- Fixed half of a motor's power connector: 200 V, three phases and earth, IP65 when mated. 100,000 a year.
- Datum: centre of its seat on the flat aluminium shell, z up, +y rearwards. The flat's outline ends at x = 13.1, where its edge is rounded by 0.8, and the shell ends at y = 9.2. The bracket behind it lies at least 0.4 lower.
- Window in the shell: slot 11.4 × 3.4 at (0, 3.4), wall 1.75 or more. Potting resin rises into it from below.
- Phase pins: 1 mm, at x = −4, 0, 4 and y = 3.4, tops at z = 5.8, each with a 1.6 mm collar at z = −1.5.
- Earth pin, already in the shell at (2, −1.8): hexagon 3 across flats, 1.5 high, then 1 mm up to z = 6.3.
- M2 tapped holes in the shell at (±10.1, 0).
- Plug: opening 14.4 × 13, contact nose 12.2 × 10.8 with its −y corners cut by 2.4; a flat gasket; four M2 screws on 20.6 × 10.
- Metal parts can't be moulded in.

The plug must be lined up before it meets a pin, so a shroud rises to z = 7.2, which is 1.4 mm over the phase pins. Inside it is 12.4 × 11 mm with two corners cut, so the nose enters one way only. A 0.4 mm funnel leads it in.

I mould it in flame-retardant, glass-filled PBT. The base, 26.2 × 20.4 × 3 mm, gives a wide land for bonding to the shell and a flat top for the gasket. Its last 1 mm overhangs the shell's rear end and isn't bonded, which leaves 4.1 mm of land behind the window. At +x its last 0.8 mm stands over the flat's rounded edge, so the land ends at x = 12.3. A neck 1.5 mm deep locates it in the window, lines the metal edge to that depth and ends in the resin.

The phase holes are 1.04 mm, leaving a film for sealant, and the pins' collars stop under the neck. A pocket 3.8 mm across and 1.6 mm deep drops over the earth hexagon, with 0.8 mm of floor above it. The plug's screws get 3 mm holes for brass inserts, melted in afterwards, and the two fixing screws sink into counterbores.

CAD program (CadQuery, mm):

```python
"""Power socket. Bonded to the shell's flat by its underside, all but 1 mm at the rear, which overhangs the shell's end, and 0.8 mm at +x, over the flat's rounded edge. Its neck locates it in the window, lines that, and ends in the stator's resin."""

import cadquery as cq

LEAD_IN = 0.4
DRAFT = 1
CLEAR = {2: 2.3, 2.5: 2.8, 3: 3.4}  # holes that screws pass
SHEET_T = 0.35
SHEETS = 114
STACK = SHEETS * SHEET_T
STACK_AT = 15.5
STACK_END = STACK_AT + STACK
CAP_H = 3.8
TERMINAL_COLLAR = (1.3, 0.3)
WRAP_H = 1.1
RING_T = 1
RING_AT = STACK_END + CAP_H + WRAP_H + TERMINAL_COLLAR[1]
POWER_Y = 58.8
BASE = (26.2, 20.4, 3)
POWER_PLUG = (17.4, 16, 13.2)
PLUG_WALL = 1.5
PLUG_SCREWS = (20.6, 10)
POWER_MOUTH = (POWER_PLUG[0] - 2 * PLUG_WALL, POWER_PLUG[1] - 2 * PLUG_WALL)
SHROUD_WALL = 0.85
SHROUD_PLAY = 0.15
FINE_DRAFT = 0.6
POWER_FLOOR, POWER_SHROUD, POWER_KEY = 2.4, 7.2, 2.4  # heights over the socket's underside, and the cut of two corners
PIN_D = 1
PIN_PITCH = 4
SOLDER_GAP = 0.1  # between a phase pin and its pad; the pin's point leads over 0.2 more
PIN_Y = RING_AT + RING_T + SOLDER_GAP + PIN_D / 2 - POWER_Y
PHASE_PINS = [((k - 1) * PIN_PITCH, PIN_Y) for k in range(3)]
EARTH_PIN = (2, -1.8)
EARTH_HEX = 3
EARTH_HEX_H = 1.5
WINDOW = (2 * PIN_PITCH + 3.4, 3.4)
NECK_L = 1.5  # of the socket, in the window
SOCKET_SCREWS, SOCKET_SEAT = ((-10.1, 0), (10.1, 0)), (4.2, 1.7)
SEALANT = 0.02  # epoxy round each pin
INSERT_D = 3


def keyed_outline(bay, key, play=0):
    """The inside of the shroud that fills a plug's bay, or with play the holder's nose. Its two front corners are cut."""
    inset = SHROUD_PLAY + SHROUD_WALL + play
    return (
        cq.Sketch()
        .rect(bay[0] - 2 * inset, bay[1] - 2 * inset)
        .vertices("<Y")
        .chamfer(key)
        .reset()
        .vertices()
        .fillet(0.7 - play)
        .reset()
    )


def shroud(bay, foot, top):
    outline = cq.Sketch().rect(bay[0] - 2 * SHROUD_PLAY, bay[1] - 2 * SHROUD_PLAY).vertices().fillet(0.9).reset()
    return cq.Workplane("XY", origin=(0, 0, foot)).placeSketch(outline).extrude(top - foot, taper=FINE_DRAFT)


def shroud_room(bay, key, floor, top):
    """The inside of a shroud, with a funnel at its mouth."""
    return (
        cq.Workplane("XY", origin=(0, 0, floor))
        .placeSketch(keyed_outline(bay, key))
        .extrude(top - floor - LEAD_IN, taper=-FINE_DRAFT)
        .faces(">Z")
        .wires()
        .toPending()
        .extrude(LEAD_IN, taper=-45)
    )


neck = (
    cq.Workplane("XY", origin=(0, PIN_Y, 0))
    .slot2D(WINDOW[0] - 0.14, WINDOW[1] - 0.14)
    .extrude(-NECK_L)
    .faces("<Z")
    .edges()
    .chamfer(0.3)
)

socket = (
    cq.Workplane("XY")
    .placeSketch(cq.Sketch().rect(*BASE[:2]).vertices().fillet(0.6).reset())
    .extrude(BASE[2], taper=DRAFT)
    .faces(">Z")
    .edges()
    .fillet(0.3)
    .union(shroud(POWER_MOUTH, BASE[2], POWER_SHROUD))
    .cut(shroud_room(POWER_MOUTH, POWER_KEY, POWER_FLOOR, POWER_SHROUD))
    .union(neck)
)

# from below
socket = socket.copyWorkplane(
    cq.Workplane(cq.Plane(origin=(*EARTH_PIN, 0), xDir=(1, 0, 0), normal=(0, 0, -1)))
).cboreHole(PIN_D + 0.2, EARTH_HEX + 0.8, EARTH_HEX_H + 0.1)

# from above
socket = (
    socket.copyWorkplane(cq.Workplane("XY", origin=(0, 0, BASE[2])))
    .pushPoints(PHASE_PINS)
    .hole(PIN_D + 2 * SEALANT)
    .rarray(*PLUG_SCREWS, 2, 2)
    .hole(INSERT_D)
    .pushPoints(SOCKET_SCREWS)
    .cboreHole(CLEAR[2], *SOCKET_SEAT)
)

result = socket
```
